This cap closes the pulley housing at either end of a belt-driven axis. Datum: shaft axis at mid-width; x along the shaft, y up, z outward, away from the rail. All in mm.

- Meets the housing body at z 0. The body is 45 x 45, centred on y -1.5.
- Covers half of two 24 x 6 bearings, outer faces at x ±19.5, without pinching them. At the drive end, shaft ends of 12 diameter pass out at the sides.
- Clears a pulley 28 in diameter and 20 long with its belt.
- Body has M4 threads, 10 deep, at x ±18, y 16.5 and -19.5, and 2.5 dowels standing 5 proud at x ±18, y -14.5.
- A motor bracket bolts flat to either side, M5 at y ±6, z 20, and brings 2.2 N m.
- Belt pull goes into the body, not here.
- May reach z 35. Removed for belt changes with a hex key from the end.
- 6,000 a year.

With the belt pulling away from it, the cap is a cover that must hold a line: its bracket holes and half seats have to agree with the body's. It is die-cast in A380, then milled at seam and seats.

The bracket holes at 20 mm set the length, 28 mm, with a 3.5 mm end wall. Scallops in the four corners bring the screw seats down to 12 mm from the seam, so M4 x 20 screws reach 8 mm into the body and are turned from the end. The pocket avoids the scallops: it is 23 mm wide over its full 38 mm height, and 28 mm wide only in a 21 mm high bay in the middle.

The seats are 24.01 mm across and lie 0.02 mm deeper than a true half, so tightening the screws closes the seam and not the bearings. Dowel holes of 2.52 mm slide over the pins.

The part in FreeCAD (millimetres):

```python
"""Housing cap."""

import math
import FreeCAD as App
import Part
from FreeCAD import Vector

M5 = 5
DRILL_POINT = 140
LEAD_IN = 0.3
EDGE_R = 1
WIDTH = 45
HOUSING_H, HOUSING_MID = 45, -1.5
BODY_L, CAP_L = 30, 28
SEAM_CHAMFER = 0.3
DRAFT_OUT, DRAFT_IN, DRAFT_SHORT = 0.9, 2, 1.5
CAST_STOCK = 0.4
CORED_HOLE_D = 4.5  # for M4, at the narrow end
CORNER_PITCH, SCALLOP_Z, SCALLOP_R = 36, 12, 4.5
OPENING_D = 22
BRACKET_HOLE_Z, BRACKET_HOLE_PITCH = 20, 12  # M5 for a NEMA 23 motor's bracket, on 40 x 12 over both halves
BRACKET_HOLE_DEPTH = 13  # right through the side wall
POCKET_W, POCKET_H, POCKET_R, POCKET_FLOOR_R = 28, 38, 4, 1.5
CAP_POCKET_W, CAP_BAY_H = 23, 21  # clear of the scallops
CAP_FLOOR = 3.5
DOWEL_Y = -14.5
DOWEL_SLIP_D, DOWEL_DRILL_D, DOWEL_DEPTH, DOWEL_DRILL_DEPTH = 2.52, 2.4, 5.5, 6.5  # H7 in the body, sliding in the cap
BEARING_D = 24
BEARING_X = 19.5  # outer face
BEARING_BORE, BEARING_FLOAT = 24.01, 0.15  # H7, and the end float at each lip
CAP_SEAT_SINK = 0.02  # the cap's seats lie just so much deeper that they never pinch the bearings
SIDES = (1, -1)
CORNER_HOLES = [(i * CORNER_PITCH / 2, HOUSING_MID + j * CORNER_PITCH / 2) for i in SIDES for j in SIDES]
DOWEL_HOLES = [(i * CORNER_PITCH / 2, DOWEL_Y) for i in SIDES]


def rise(run, angle):
    return run * math.tan(math.radians(angle))


def rounded_rectangle(width, height, r, center):
    x, y = width / 2 - r, height / 2 - r
    corners = ((x, y, 0), (-x, y, 90), (-x, -y, 180), (x, -y, 270))
    arcs = [Part.makeCircle(r, center + Vector(cx, cy, 0), Vector(0, 0, 1), a, a + 90) for cx, cy, a in corners]
    edges = []
    for arc, following in zip(arcs, arcs[1:] + arcs[:1]):
        edges += [arc, Part.makeLine(arc.Vertexes[-1].Point, following.Vertexes[0].Point)]
    return Part.Wire(edges)


def tapered_block(width, height, r, center, length, taper):
    """A rounded block up from its center point, narrowing with the taper or widening if that is negative."""
    inset = rise(length, taper)
    return Part.makeLoft([
        rounded_rectangle(width, height, r, center),
        rounded_rectangle(width - 2 * inset, height - 2 * inset, r - inset, center + Vector(0, 0, length)),
    ], True, True)


def half_round(r, z, foot_r, foot_z, length):
    """A half round along x with its axis at height z, and its foot below that."""
    x = -length / 2
    foot = Part.makePolygon([Vector(x, r, z), Vector(x, foot_r, foot_z), Vector(x, -foot_r, foot_z), Vector(x, -r, z)])
    arc = Part.Arc(Vector(x, -r, z), Vector(x, 0, z + r), Vector(x, r, z)).toShape()
    return Part.Face(Part.Wire(foot.Edges + [arc])).extrude(Vector(length, 0, 0))


def drilled(d, depth, sized=0, sized_depth=0, mouth=LEAD_IN):
    """A blind hole from z = 0 down, with its drill point, its tapped or reamed length if it has one, and a countersunk mouth."""
    r, top_r = d / 2, (sized or d) / 2
    bore = [(top_r, -sized_depth), (r, -sized_depth)] if sized else []
    points = [(0, 0), (top_r + mouth, 0), (top_r, -mouth), *bore, (r, -depth), (0, -depth - rise(r, 90 - DRILL_POINT / 2)), (0, 0)]
    profile = Part.Face(Part.makePolygon([Vector(x, 0, z) for x, z in points]))
    return profile.revolve(Vector(0, 0, 0), Vector(0, 0, 1), 360)


def housing_block(length):
    """The outside of a half as cast. Slides form the two sides, so only top and bottom have draft."""
    near, far = HOUSING_H / 2 + rise(CAST_STOCK, DRAFT_OUT), HOUSING_H / 2 - rise(length, DRAFT_OUT)
    points = [(-near, -CAST_STOCK), (near, -CAST_STOCK), (far, length), (-far, length), (-near, -CAST_STOCK)]
    profile = Part.makePolygon([Vector(-WIDTH / 2, HOUSING_MID + y, z) for y, z in points])
    return Part.Face(profile).extrude(Vector(WIDTH, 0, 0))


def pulley_pocket(sizes, depth):
    """The room for pulley and belt, with the cast half rounds for the bearings and the side openings."""
    parts = []
    for width, height in sizes:
        room = tapered_block(width, height, POCKET_R, Vector(0, HOUSING_MID, -CAST_STOCK), depth + CAST_STOCK, DRAFT_IN)
        parts.append(room.makeFillet(POCKET_FLOOR_R, [e for e in room.Edges if e.CenterOfMass.z > depth - 0.01]))
    for d, length in ((OPENING_D, WIDTH), (BEARING_D - 2 * CAST_STOCK, 2 * (BEARING_X - CAST_STOCK))):
        flare = d / 2 + rise(CAST_STOCK, 2 * DRAFT_IN)
        parts.append(half_round(d / 2, 0, flare, -CAST_STOCK, length))
    return parts[0].multiFuse(parts[1:]).removeSplitter()


def cap_hollows():
    """All that the die's core forms in the cap."""
    pocket = pulley_pocket([(CAP_POCKET_W, POCKET_H), (POCKET_W, CAP_BAY_H)], CAP_L - CAP_FLOOR)
    length = SCALLOP_Z + CAST_STOCK
    r = CORED_HOLE_D / 2
    holes = [Part.makeCone(r, r + rise(length, DRAFT_IN), length, Vector(x, y, SCALLOP_Z), Vector(0, 0, -1)) for x, y in CORNER_HOLES]
    return [pocket] + holes


def cap_casting():
    # scallops for the screw heads
    scallops = []
    for x, y in CORNER_HOLES:
        center = Vector(x + math.copysign(SCALLOP_R, x), y + math.copysign(SCALLOP_R, y), SCALLOP_Z)
        scallops.append(tapered_block(4 * SCALLOP_R, 4 * SCALLOP_R, SCALLOP_R, center, CAP_L - SCALLOP_Z, -DRAFT_SHORT))
    cap = housing_block(CAP_L).cut(scallops)
    skin = [face for face in cap.Faces if abs(face.CenterOfMass.x) > WIDTH / 2 - 0.1 or face.Area > WIDTH * CAP_L / 2 and face.CenterOfMass.z > 0]
    cap = cap.makeFillet(EDGE_R, [edge for edge in Part.Compound(skin).Edges if edge.CenterOfMass.z > 0])
    return cap.cut(cap_hollows())


def machined_half(casting, dowel_hole_d, seat_sink=0):
    """What body and cap share: the faced seam with its dowel holes, the half seats for the bearings and the holes for a motor bracket."""
    # the chamfer that marks the seam
    half = casting.common(tapered_block(
        WIDTH - 2 * SEAM_CHAMFER, HOUSING_H - 2 * SEAM_CHAMFER, EDGE_R - SEAM_CHAMFER, Vector(0, HOUSING_MID, 0), BODY_L + 1, -45))
    dowel_hole = drilled(DOWEL_DRILL_D, DOWEL_DRILL_DEPTH, dowel_hole_d, DOWEL_DEPTH).rotated(Vector(0, 0, 0), Vector(1, 0, 0), 180)
    half = half.cut([dowel_hole.translated(Vector(x, y, 0)) for x, y in DOWEL_HOLES])
    # half seats for 6901 bearings
    seat_r = BEARING_BORE / 2
    half = half.cut(half_round(seat_r, seat_sink, seat_r, seat_sink - BEARING_BORE, 2 * (BEARING_X + BEARING_FLOAT)))
    sink_r = M5 / 2 + LEAD_IN
    for side in SIDES:
        for y in (-BRACKET_HOLE_PITCH / 2, BRACKET_HOLE_PITCH / 2):
            mouth, inward = Vector(side * WIDTH / 2, y, BRACKET_HOLE_Z), Vector(-side, 0, 0)
            hole = Part.makeCylinder(M5 / 2, BRACKET_HOLE_DEPTH, mouth, inward)
            half = half.cut(hole.fuse(Part.makeCone(sink_r, 0, sink_r, mouth, inward)))
    return half.removeSplitter()


result = machined_half(cap_casting(), DOWEL_SLIP_D, CAP_SEAT_SINK)
Part.show(result)
```
